We need the rear upright of the frame by which a transfer chamber is screwed to a glove box wall. It also holds one edge of the chamber's rear pane.

Take the face toward the wall, the chamber's rear face and mid-height as datum. Corner cubes of 20 mm sit above and below, 285 mm apart; each drives a 17 mm square leg 18 mm into this part. The pane's rubber channel is 6.6 mm thick and 10 mm deep, needs 0.3 mm squeeze a side, and continues round the corners. Its back lies 20 mm from the wall face and its centre 4.5 mm from the rear face.

A sponge gasket, 3 mm squeezed to 2, seals the wall face. Three M4 screws come through it from the box, 14 mm from the rear face, at mid-height and 115 mm above and below.

The loaded chamber weighs 78 N on twelve such screws, so 20 N falls here, plus at most 13 N of pull at the top screw. Gas must not leak along the screws. 300 a year, for -20 to +70 °C.

The hanging chamber puts less than 20 N on a screw, so sealing and fit decide the shape. A 285 mm length of extruded 6063-T6 gives a straight, flat face for the gasket and a pane groove in the same section.

The tube is 20 mm square with 1.5 mm walls, which leaves the 17 mm bore that the corner legs want. The groove's lips stand 6 mm apart, so a 6.6 mm channel is squeezed 0.3 mm a side. They are 10 mm deep and mitred at 45° at both ends, where the next bars' lips meet them.

M4 has a 0.7 mm pitch, so the bare wall would hold only two turns. I drill three 6 mm holes for rivet nuts instead, with closed ends so that no gas enters the tube. The nuts reach 16 mm in and stop 2.5 mm short of the far wall. The upper and lower holes end 6.5 mm short of the corner legs.

CAD program (build123d, mm):

```python
"""Wall rear post, drawn lying down: x runs along it from mid-height, y from the wall face, and z from the chamber's rear face toward its front."""

from math import cos, radians, sin, tan
from build123d import *

X, Y, Z = Vector(1, 0, 0), Vector(0, 1, 0), Vector(0, 0, 1)
LEAN = 35
TUBE, WALL, LIP, GROOVE, EDGE_R = 20, 1.5, 10, 6, 1.5
SQUARE = (90, TUBE)
SILL = (180 - LEAN, 27)
CHAMBER_H = 325
WALL_SCREW_IN = 14
WALL_SCREW_Z = 115
RIVET_4 = 6


def three(pitch):
    return [-pitch, 0, pitch]


def clear(span):
    """The length of the bar between two square corners."""
    return span - 2 * TUBE


def outline(form, inset=0, depth=TUBE):
    """A bar's tube: the outer edge at the origin, the first flank along x."""
    angle, flank = form
    mitre, far, deep = 1 / tan(radians(angle / 2)), flank - inset, depth - inset
    first = [(inset * mitre, inset), (far, inset), (far, deep)]
    bend = [(deep * mitre, deep), second_flank(form, far, deep)] if form != SQUARE else []
    return [*first, *bend, second_flank(form, far, inset)]


def second_flank(form, along, deep):
    a = radians(form[0])
    return along * cos(a) + deep * sin(a), along * sin(a) - deep * cos(a)


def drilled(face, places, offset, d, sink=0):
    """Holes through one wall. The front carries the first lip, the back lies opposite; the outer and inner walls join them."""
    frames = {"front": ((0, offset, 0), -Z), "back": ((0, offset, TUBE), Z), "outer": ((0, 0, offset), -Y), "inner": ((0, TUBE, offset), Y),
              "sill": ((0, *second_flank(SILL, SILL[1], offset)), Y.rotate(Axis.X, SILL[0]))}
    origin, normal = frames[face]
    return [(Pos(x, 0, 0) * Plane(origin, X, normal).location, d, sink) for x in places]


PLAIN = (SQUARE, SQUARE)  # a groove between two square corners
ONE = [PLAIN]


def wall_holes(reach):
    return drilled("outer", three(reach), WALL_SCREW_IN, RIVET_4)


length = clear(CHAMBER_H)
grooves = ONE
holes = wall_holes(WALL_SCREW_Z)
form = SQUARE

angle, flank = form
with BuildPart() as piece:
    with BuildSketch(Plane.YZ) as section:
        Polygon(*outline(form), align=None)
        fillet(section.vertices().sort_by_distance((0, 0, 0))[0], EDGE_R)
        Polygon(*outline(form, WALL), align=None, mode=Mode.SUBTRACT)
    extrude(amount=length / 2, both=True)
    for plane, inward, corners in zip((Plane.XY, Plane.XY.rotated((angle, 0, 0))), (1, -1), grooves):
        start, end = (length / 2 - LIP * (corner == SQUARE) for corner in corners)
        with BuildSketch(plane, plane.offset(inward * (WALL + GROOVE))):
            Polygon((-length / 2, flank), (length / 2, flank), (end, flank + LIP), (-start, flank + LIP), align=None)
        extrude(amount=inward * WALL)
    for place, d, sink in holes:
        with Locations(place):
            if sink:
                CounterSinkHole(d / 2, d / 2 + sink, WALL, 90)
            else:
                Hole(d / 2, WALL)

result = piece.part
```
